- Housing of a dividing head: carries the spindle and tilts it from 10° down to 90° up.
- Datum: the crossing of tilt axis and spindle axis.
- Cradle: two cheeks of 95 mm radius, 46 to 67 mm to each side; 105 mm radius is free between them.
- Four coned clamps, two a side, hook behind 20° undercut flanks at about 100 mm radius, with 16 kN each.
- Front bearing seat: 100 x 16 mm spigot, flange 45 mm ahead. Rear bearing cup: 68 mm, from 59 mm behind. An 86 mm worm wheel enters from the front.
- Worm bush: 56 mm, right across, 55.5 mm below and 1.5 mm ahead.
- Index plunger: 12 mm, parallel to the spindle at 72 mm radius.
- A fixed pointer reads degrees at 92 mm radius on one side.
- On that side, a 20 mm stud for the gear train is pressed in on the tilt axis.
- On the other side: the spindle lock, 20 mm with a 25 mm head, 46 mm behind and 27.5 mm above; the plunger's pinion, 20 mm, 26 mm ahead and 75.9 mm above; the plunger's detent, M8, 5 mm ahead and 62.4 mm above; the worm bush's 8 mm stop pin and M8 clamp bolt, both 42 mm from the bush's axis.
- Rear shaft seal: 72 x 8 mm, from 88 mm behind.
- Spindle's mark: a pointer on top, held by an M6 screw 39.5 mm ahead.
- Cut: 1,500 N, 220 mm ahead.
- Grease inside, coolant outside.
- 400 a year.

The cut tips the body with 1,500 x 0.22 = 330 Nm, and only friction holds it. Four flanks at 16 kN, with friction of 0.1 at 0.1 m, give 640 Nm.

So the body is a drum, 134 mm wide, that rests on both cheeks. A raised belt, 208 mm in diameter and 92 mm wide, carries the undercut flanks. The clamps pull outward on the belt's rim, and ductile iron takes that tension better than grey iron.

The front is cut flat, 45 mm ahead of the tilt axis. Beside the 100 mm spigot bore, 17 mm of iron remain on each side. Behind it, a 92 mm chamber passes the wheel with 3 mm to spare all round.

At 400 a year a sand-casting pattern pays, and one core forms the chamber. Drum and flanks are turned about the tilt axis, so they stay true at every angle. The plunger's bore is honed. Lines 0.3 mm deep mark each degree from -10 to 90.

CAD program (CadQuery, mm):

```python
"""Swivel body."""

import cadquery as cq
from math import cos, radians, sin, sqrt, tan


def polar(r, angle, about=(0, 0)):
    return about[0] + r * cos(radians(angle)), about[1] + r * sin(radians(angle))


RUN = 0.04
SLIP = 0.02
PRESS = 0.03
END_PLAY = 0.2
PITCH = {3: 0.5, 4: 0.7, 5: 0.8, 6: 1, 8: 1.25, 10: 1.5, 12: 1.75, 16: 2}  # ISO metric coarse
TAP_DEPTH = {4: 7.5, 5: 9.5, 6: 11, 8: 14, 10: 12.5}
HALF = 67
DRUM_R, BELT_R, BELT_HALF, FRONT = 95, 104, 46, 45
DOVETAIL, DOVETAIL_ROOT, DOVETAIL_EDGE, DOVETAIL_FILLET = 20, 97.6, 103, 2.5
CHAMBER_D, CHAMBER, CHAMBER_AT, THROAT_D = 92, (52, 64, 148), (0, 0, -16), 58  # cored; holds semi-fluid gear grease up to the filler
FILLER_AT, DRAIN_AT, PORT_D, PORT_PITCH, PORT_THREAD_L, PORT_DEEP = (0, 10), (0, -82), 10, 1, 12, 26
NIPPLES_X, NIPPLE_WAY = (-52, 52), 18  # one for each journal of the worm
TILT = (-10, 90)
SCALE = range(TILT[0], TILT[1] + 1)
SCALE_ZERO, SCALE_R, SCALE_TICKS, TICK_DEEP = 164, 92, (6, 9, 12), 0.3
TICK = [polar(r, a, (0, -TICK_DEEP)) for r, a in ((0.4, 120), (0, 0), (0.4, 60))]
MARK_AT = (0, -39.5, 93.5)
MARK_SPOT = 22
REAR_BEARING = (40, 68, 19, 19, 14.5)
REAR_BORE = REAR_BEARING[1] - PRESS
REAR_CUP = -59
SEAL_D = 72
SEAL_FLOOR = -88
CAGE_ROOM = (62, 5)
SEAT_D = 100
SEAT_BACK = 29
SEAT_SCREW_R = 56.5
DIRECT_R = 72
PLUNGER_AT = polar(DIRECT_R, 60)
PLUNGER_D = 12
PLUNGER_TAIL = -8
DETENT_Z = 5
RACK_PINION, RACK_PINION_D, RACK_PINION_W, RACK_PILOT_D = 17, 20, 12, 12  # module 1
RACK_PINION_AT = (-26, PLUNGER_AT[1] + PLUNGER_D / 2 - 1 + RACK_PINION / 2)
RACK_PINION_IN = PLUNGER_AT[0] - HALF - RACK_PINION_W / 2
KEEPER_AT = polar(16, 250, RACK_PINION_AT)
LOCK_AT = (46, 27.5)
SHOE_D = 20
SHOE_TO = 26
SHOE_FLOAT = 1
LOCK_BORE = 25
MODULE = 2
SPUR_TEETH = 28
SPUR_CENTRES = MODULE * SPUR_TEETH
WHEEL_TEETH = 40
WORM_D = 31
WORM_DROP = (MODULE * WHEEL_TEETH + WORM_D) / 2
WORM_AT = (sqrt(SPUR_CENTRES**2 - WORM_DROP**2), -WORM_DROP)
THROW = 6
SWING = 70
ECCENTRIC_D = 56
ECCENTRIC_AT = (WORM_AT[0] - THROW, WORM_AT[1])
QUADRANT_AT = (-ECCENTRIC_AT[0], ECCENTRIC_AT[1])
MESH_STOP_R = 42
MESH_STOP_D = 8
MESH_STOP_AT, ECCENTRIC_BOLT_AT = [polar(MESH_STOP_R, a, QUADRANT_AT) for a in (90, SWING)]
STUD_D = 20
SIDE = cq.Plane(origin=(-HALF, 0, 0), xDir=(0, -1, 0), normal=(-1, 0, 0))
FAR = cq.Plane.named("YZ", origin=(HALF, 0, 0))
NOSE = cq.Plane.named("XZ")
FRONT_FACE = cq.Plane.named("XZ", origin=(0, -FRONT, 0))
PORTS = [(FAR, FILLER_AT), (FRONT_FACE, DRAIN_AT)]


def bore(plane, d, start, end, at=(0, 0)):
    return cq.Workplane(plane).workplane(offset=start).pushPoints([at]).circle(d / 2).extrude(end - start)


def drilled(plane, places, *steps):
    """Holes down from the plane in steps of (diameter, depth), the last with a drill point."""
    points, top = [(0, 0)], 0
    for d, depth in steps:
        points += [(d / 2, -top), (d / 2, -depth)]
        top = depth
    points.append((0, -top - 0.18 * d))
    drill = cq.Workplane("XZ").polyline(points).close().revolve(360, (0, 0, 0), (0, 1, 0)).val()
    return cq.Workplane(plane).pushPoints(places).eachpoint(lambda place: drill.moved(place), True)


def tapped(plane, places, d, depth=None):
    depth = depth or TAP_DEPTH[d]
    return drilled(plane, places, (d, depth), (d - PITCH[d], depth + 3 * PITCH[d]))


def tick_length(degree, lengths):
    return lengths[(degree % 5 == 0) + (degree % 10 == 0)]


def ring_of(r, count, start=0):
    return [polar(r, start + 360 * k / count) for k in range(count)]


def off_dovetail(r, distance):
    """The place (r, z) at a distance from the belt's flank; z runs outward from the belt's side."""
    return r, (r - DOVETAIL_EDGE) * tan(radians(DOVETAIL)) + distance / cos(radians(DOVETAIL))


# drum and belt
body = (
    cq.Workplane(SIDE)
    .circle(DRUM_R - RUN / 2)
    .extrude(-2 * HALF)
    .faces("|X")
    .edges()
    .chamfer(0.5)
    .union(cq.Workplane(SIDE).workplane(offset=BELT_HALF - HALF).circle(BELT_R).extrude(-2 * BELT_HALF))
)

# the clamps hook behind the belt's flanks
slot_r, slot_z = off_dovetail((DOVETAIL_ROOT + BELT_R) / 2, DOVETAIL_FILLET)
slot_length = (BELT_R - DOVETAIL_ROOT) / cos(radians(DOVETAIL)) + 2 * DOVETAIL_FILLET
undercut = (
    cq.Workplane("XY")
    .pushPoints([(BELT_HALF + slot_z, -slot_r)])
    .slot2D(slot_length, 2 * DOVETAIL_FILLET, DOVETAIL - 90)
    .revolve(360, (0, 0, 0), (1, 0, 0))
)
body = body.cut(undercut).cut(undercut.mirror("YZ"))

# flat front
body = body.cut(cq.Workplane(FRONT_FACE).rect(3 * BELT_R, 3 * BELT_R).extrude(BELT_R))

# chamber
chamber = (
    cq.Workplane("XY")
    .box(*CHAMBER)
    .edges()
    .fillet(6)
    .translate(CHAMBER_AT)
    .union(bore(NOSE, THROAT_D, -BELT_R - 30, -28))
    .union(bore(NOSE, CHAMBER_D, -28, FRONT + 30))
)
body = body.cut(chamber)

# seat and rear bearing
body = (
    body.cut(bore(NOSE, SEAT_D, SEAT_BACK - 1, FRONT))
    .cut(bore(NOSE, REAR_BORE, -BELT_R - 1, REAR_CUP))
    .cut(bore(NOSE, SEAL_D, -BELT_R - 1, SEAL_FLOOR))
    .cut(bore(NOSE, CAGE_ROOM[0], REAR_CUP, REAR_CUP + CAGE_ROOM[1]))
    .cut(tapped(FRONT_FACE, ring_of(SEAT_SCREW_R, 4, 45), 6))
)

# plunger, nipples and ports
body = body.cut(bore(NOSE, PLUNGER_D, PLUNGER_TAIL, FRONT, PLUNGER_AT))
body = body.cut(drilled(FRONT_FACE, [(x, -WORM_DROP) for x in NIPPLES_X], (6, TAP_DEPTH[6]), (5, NIPPLE_WAY)))
for plane, at in PORTS:
    body = body.cut(drilled(plane, [at], (PORT_D, PORT_THREAD_L), (PORT_D - PORT_PITCH, PORT_DEEP)))

# stud and eccentric
body = (
    body.cut(bore(SIDE, STUD_D, -30, 0))
    .cut(bore(SIDE, ECCENTRIC_D, -2 * HALF, 0, ECCENTRIC_AT))
    .cut(drilled(FAR, [MESH_STOP_AT], (MESH_STOP_D - SLIP, 17)))
    .cut(tapped(FAR, [ECCENTRIC_BOLT_AT], 8, 16))
)

# rack pinion, detent and lock
body = (
    body.cut(drilled(FAR, [RACK_PINION_AT], (RACK_PINION_D, END_PLAY - RACK_PINION_IN), (RACK_PILOT_D, 12 - RACK_PINION_IN)))
    .cut(tapped(FAR, [KEEPER_AT], 6))
    .cut(bore(FAR, 8, PLUNGER_AT[0] - HALF, 0, (-DETENT_Z, PLUNGER_AT[1])))
    .cut(bore(FAR, SHOE_D, -HALF - SHOE_TO - SHOE_FLOAT, 0, LOCK_AT))
    .cut(bore(FAR, LOCK_BORE, SHOE_TO - SHOE_FLOAT - HALF, 0, LOCK_AT))
)

# mark
mark = cq.Plane.named("XY", origin=MARK_AT)
body = body.cut(bore(mark, MARK_SPOT, 0, 20)).cut(tapped(mark, [(0, 0)], 6))

# tilt scale
for length in SCALE_TICKS:
    tick = cq.Workplane("YZ").workplane(offset=SCALE_R).polyline(TICK).close().extrude(-length).val()
    turns = [cq.Location((0, 0, 0), (0, 0, 1), SCALE_ZERO - a) for a in SCALE if tick_length(a, SCALE_TICKS) == length]
    body = body.cut(cq.Workplane(SIDE).pushPoints(turns).eachpoint(lambda turn: tick.moved(turn), True))

result = body
```
